- Four of these hold the hinge screws of a stove's two side panels, which swing up as wind shields and down as shelves.
- Datum: the top of the cooktop's rim, 0.6 mm stainless sheet.
- The hinge axis is level, 7.9 mm above the datum. The pin is an M4 screw.
- On the screw sit, end to end: a 30 mm sleeve that turns with the panel, a 0.8 mm plastic washer at each end of it, and a spring washer that works in a gap of 0.8 mm. Their pressure holds the panel at any angle.
- The panel's curl round the sleeve has an outside radius of 6 mm and must turn freely.
- Worst load: a weight on a shelf's front corner pulls one lug outward, square to the axis, with 240 N.
- Close to flames, spills and rain.
- 240,000 a year.

The stack needs a support at each end, so the lug is a small U with the screw through both ears. Stainless 430, 1.5 mm thick, resists heat and spills, and spot welds to the cooktop of the same kind. It comes off a progressive die and is tumbled.

The inside width sets the friction: 30 + 2 x 0.8 + 0.8 = 32.4 mm, or 35.4 outside. At that gap the spring washer is pressed as it should be when the screw pulls the ears up to the stack.

The back is 1.5 mm thick and the axis is 7.9 mm up, so the panel's 6 mm curl passes 0.4 mm above it. Ears and back are 12 mm wide. Half of 240 N on a 7.9 mm lever is 950 Nmm an ear, and bends it in its own plane with only 26 MPa. The ears' tops are rounded, and the back has a 3.2 mm hole in its middle.

CAD program (CadQuery, mm):

```python
"""Panel lug."""

import cadquery as cq

RIVET_HOLE = 3.2
PIN_HOLE = 4.2
WASHER_T = 0.8
CASE_H = 65
FOOT_H = 20
RIM_Z = FOOT_H + CASE_H
TOP_T = 0.6
TOP_Z = RIM_Z + TOP_T
PIVOT_Z = 93.5
SLEEVE_L = 30
LUG_W, LUG_T, WAVE_GAP = 12, 1.5, 0.8
LUG_FRONT = SLEEVE_L / 2 + WASHER_T + LUG_T
LUG_SPAN = 2 * LUG_FRONT + WAVE_GAP  # the screw presses a wave washer and two nylon washers on the sleeve: 0.2 Nm a lug at 120 N

LUG_PIN = PIVOT_Z - TOP_Z
LUG_H = LUG_PIN + LUG_W / 2
span = LUG_SPAN
t = LUG_T
r = LUG_T

# Space between the ears, with the inner bend radius
inside = (
    cq.Workplane("XY", origin=(0, 0, t))
    .box(span - 2 * t, LUG_W, LUG_H, centered=(True, True, False))
    .edges("|Y and <Z")
    .fillet(r)
)

pin_hole = (
    cq.Workplane("YZ")
    .center(0, LUG_PIN)
    .circle(PIN_HOLE / 2)
    .extrude(span, both=True)
)
rivet_hole = cq.Workplane("XY").circle(RIVET_HOLE / 2).extrude(2 * t, both=True)

result = (
    cq.Workplane("XY")
    .box(span, LUG_W, LUG_H, centered=(True, True, False))
    .edges("|Y and <Z")
    .fillet(r + t)
    .cut(inside)
    .edges("|X and >Z")
    .fillet(5.5)
    .cut(pin_hole)
    .cut(rivet_hole)
)
```
